The power switch of a desk robot sits inside its back, and its own knob is too small and too deep for a finger. This part brings it outside. Take the switch's front face as datum: a 1.5 x 1.5 knob stands out 2.0 from it and travels 2.0 sideways. The circuit board lies 2.5 above the knob's centre. The back wall begins 1.3 from the datum and is 2 thick, with an opening 7.2 wide and 4.5 high, centred on the middle of the travel. The opening must stay closed from behind in both positions. A thumb works it a few times a day; 30,000 a year.

Only 1.3 mm lies between switch and wall, so the part is a thin flange with a button on it, moulded in ABS. The flange is 1.0 thick, with 0.2 to the switch and 0.1 to the wall.

To cover a 7.2 opening while moving 1 each way from the middle, it is 9.8 wide: it still laps 0.3 past the edge at the end of travel. Upward it stops 0.15 short of the board; downward there is room, so it laps more.

The button is 4.6 x 4, which leaves 0.3 at the end of travel, so the switch's own stops take the thumb's push. It stands 1.2 proud of the wall, with three ribs 0.5 high for grip.

A 1.46 square socket presses on the 1.5 knob, with a chamfered mouth. Its floor lies 0.3 beyond the knob's end, so the flange's place is not set by the knob's tip.

The part in CadQuery (millimetres):

```python
"""Switch slider. A ribbed cap on the switch's knob; its flange runs behind the rear panel.

The origin is the knob's centre on the switch's front face; z points out through the wall, and y points down, away from the board.
"""

import math
import cadquery as cq

DRAFT = 0.6
BODY_BACK = 51.5
SWITCH_Y = 46.4
SWITCH_SIZE = (9, 3.6, 3.5)
SWITCH_TRAVEL = 2
KNOB_W = 1.5
KNOB_DROP = 2.5
SLIDER_W = 4.6
SLIDER_H = 4
SLIDER_PROUD = 1.2


def lean(height, draft=DRAFT):
    return abs(height) * math.tan(math.radians(draft))


flange, top = (0.2, 1.2), BODY_BACK + SLIDER_PROUD - SWITCH_Y - SWITCH_SIZE[1] / 2
y0, y1 = 0.15 - KNOB_DROP, SLIDER_H / 2 + 1

slider = (
    cq.Workplane("XY", origin=(0, (y0 + y1) / 2, flange[0]))
    .rect(SLIDER_W + 2 * SWITCH_TRAVEL + 1.2, y1 - y0)
    .extrude(flange[1] - flange[0])
    .edges("|Z")
    .fillet(0.6)
)

# The cap and its ribs are at size at the tip and wider toward the root.
cap_height = top - 0.5 - flange[1]
grow = lean(cap_height)
cap_root = (
    cq.Sketch()
    .rect(SLIDER_W + 2 * grow, SLIDER_H + 2 * grow)
    .vertices()
    .fillet(0.6 + grow)
)
cap = (
    cq.Workplane("XY", origin=(0, 0, flange[1]))
    .placeSketch(cap_root)
    .extrude(cap_height, taper=DRAFT)
)

rib_grow = lean(0.5, 10)
ribs = (
    cq.Workplane("XY", origin=(0, 0, top - 0.5))
    .pushPoints([(x, 0) for x in (-1.5, 0, 1.5)])
    .rect(0.8 + 2 * rib_grow, SLIDER_H - 1 + 2 * rib_grow)
    .extrude(0.5, taper=10)
)

# The knob's pocket, with a lead-in at its mouth.
pocket_w = KNOB_W - 0.04
pocket = cq.Workplane("XY").rect(pocket_w, pocket_w).extrude(2.3)
mouth_w = pocket_w + 2 * lean(0.3, 45)
lead_in = (
    cq.Workplane("XY", origin=(0, 0, flange[0]))
    .rect(mouth_w, mouth_w)
    .extrude(0.3, taper=45)
)

result = slider.union(cap).union(ribs).cut(pocket).cut(lead_in)
```
